This part closes the top of a lift column and carries the lift's drive. Take the column's axis at its top face as datum, x sideways and y to the rear. The column offers M10 threads at (±68, -32) and (±65, 55). A toothed belt 50 wide passes up and down through the part, its two strands 83 mm apart over their backs and centred on y = -25.

A steel upright, 15 thick, stands on it permanently at x 36 to 51, y -75 to 40; the gearmotor hangs on its outer side and the belt pulls down at x = 0 with up to 6 kN. The column's covers are 190 wide, and a cover strip in front, whose rear face is at y = -149, needs an M5 fixing 6 mm above the column. A sheet guard over the pulley needs two M5 fixings at (-32, 43) and (16, 43). We need 80 a year, for indoor use.

The belt pulls 43.5 mm beside the middle of the upright, so 6 kN x 43.5 mm = 261 N m has to pass through the joint into the column. The upright is steel and stays on for good, so I weld it, and that makes this plate S235 as well. It is 12 mm thick, laser cut, with the small holes drilled in a jig, and powder coated after welding.

The outline is 190 by 224 mm, as wide as the covers, and runs from the front strip to 5 mm behind the column, so it also closes the space in front of the rails. The belt's opening is 58 by 88 mm, which leaves 4 mm beside the belt and over 2 mm behind each strand. Its edge stays 7 mm from the upright, so there is room for a weld. Four Ø11 holes take the column's screws. The guard's threads go through the plate, and the strip's M5 is tapped 10 deep into the front edge.

The model, in CadQuery:

```python
"""Head plate."""

import cadquery as cq

PITCH = {2: 0.4, 3: 0.5, 4: 0.7, 5: 0.8, 6: 1, 8: 1.25, 10: 1.5, 12: 1.75, 9.728: 0.907}
CLEARANCE = {2: 2.4, 3: 3.4, 4: 4.5, 5: 5.5, 6: 6.6, 8: 9, 10: 11, 12: 13.5}


def tap_drill(d, depth):
    """Diameter and depth of the hole that a tap enters."""
    pitch = PITCH[d]
    return round(d - pitch + 0.01, 1), depth + 2 * pitch


def tapped(m, at, depth):
    """A blind tapped hole along y, with its tap drill's cone at the bottom."""
    core, bottom = tap_drill(m, depth)
    return (
        cq.Workplane("XY", origin=at)
        .polyline([(0, 0), (m / 2, 0), (m / 2, depth), (core / 2, depth), (core / 2, bottom), (0, bottom + 0.18 * core)])
        .close()
        .revolve(360, (0, 0), (0, 1))
    )


FLOOR_THICK, FOOT_THICK = 12, 20
COLUMN_FACE = 480
COLUMN_DEEP = 140
COLUMN_TOP = 2000
COLUMN_Y = COLUMN_FACE + COLUMN_DEEP / 2
COLUMN_PORTS = [(s * x, y) for s in (1, -1) for x, y in ((68, -32), (65, 55))]
BLOCK_HIGH = 40
CARRIAGE_THICK = 20
CARRIAGE_FACE = COLUMN_FACE - BLOCK_HIGH - CARRIAGE_THICK
PLATFORM_THICK = 12
BACK_PLATE_FACE = CARRIAGE_FACE - PLATFORM_THICK
HOUSING_WIDE = 190
HOUSING_SHEET = 3
HOUSING_FRONT = BACK_PLATE_FACE - 10
HOUSING_INSIDE = HOUSING_FRONT + HOUSING_SHEET
LIFT_AXIS_Y = COLUMN_FACE + 45
FRONT_COVER_SCREWS = (FLOOR_THICK + FOOT_THICK / 2, COLUMN_TOP + 6)
HEAD_THICK = 12
PLATE_FRONT = HOUSING_INSIDE - COLUMN_Y  # of the column's foot and head plate
GUARD_X, GUARD_Y, GUARD_SCREWS = -8, LIFT_AXIS_Y + 30 - COLUMN_Y, [(x, 38) for x in (-24, 24)]
HEAD_EDGE_HOLE = tapped(5, (0, PLATE_FRONT, FRONT_COVER_SCREWS[1] - COLUMN_TOP), 10)

window = (
    cq.Workplane("XY", origin=(0, LIFT_AXIS_Y - COLUMN_Y, 0))
    .rect(58, 88)
    .extrude(HEAD_THICK)
    .edges("|Z")
    .fillet(4)
)

plate = (
    cq.Workplane("XY", origin=(0, PLATE_FRONT, 0))
    .box(HOUSING_WIDE, COLUMN_DEEP / 2 + 5 - PLATE_FRONT, HEAD_THICK, centered=(True, False, False))
    .edges("|Z")
    .fillet(8)
    .cut(window)
    .faces(">Z")
    .workplane(origin=(0, 0, HEAD_THICK))
    .pushPoints(COLUMN_PORTS)
    .hole(CLEARANCE[10])
    .faces(">Z")
    .workplane(origin=(0, 0, HEAD_THICK))
    .pushPoints([(GUARD_X + x, GUARD_Y + y) for x, y in GUARD_SCREWS])
    .hole(5)
    .cut(HEAD_EDGE_HOLE)
)

result = plate
```
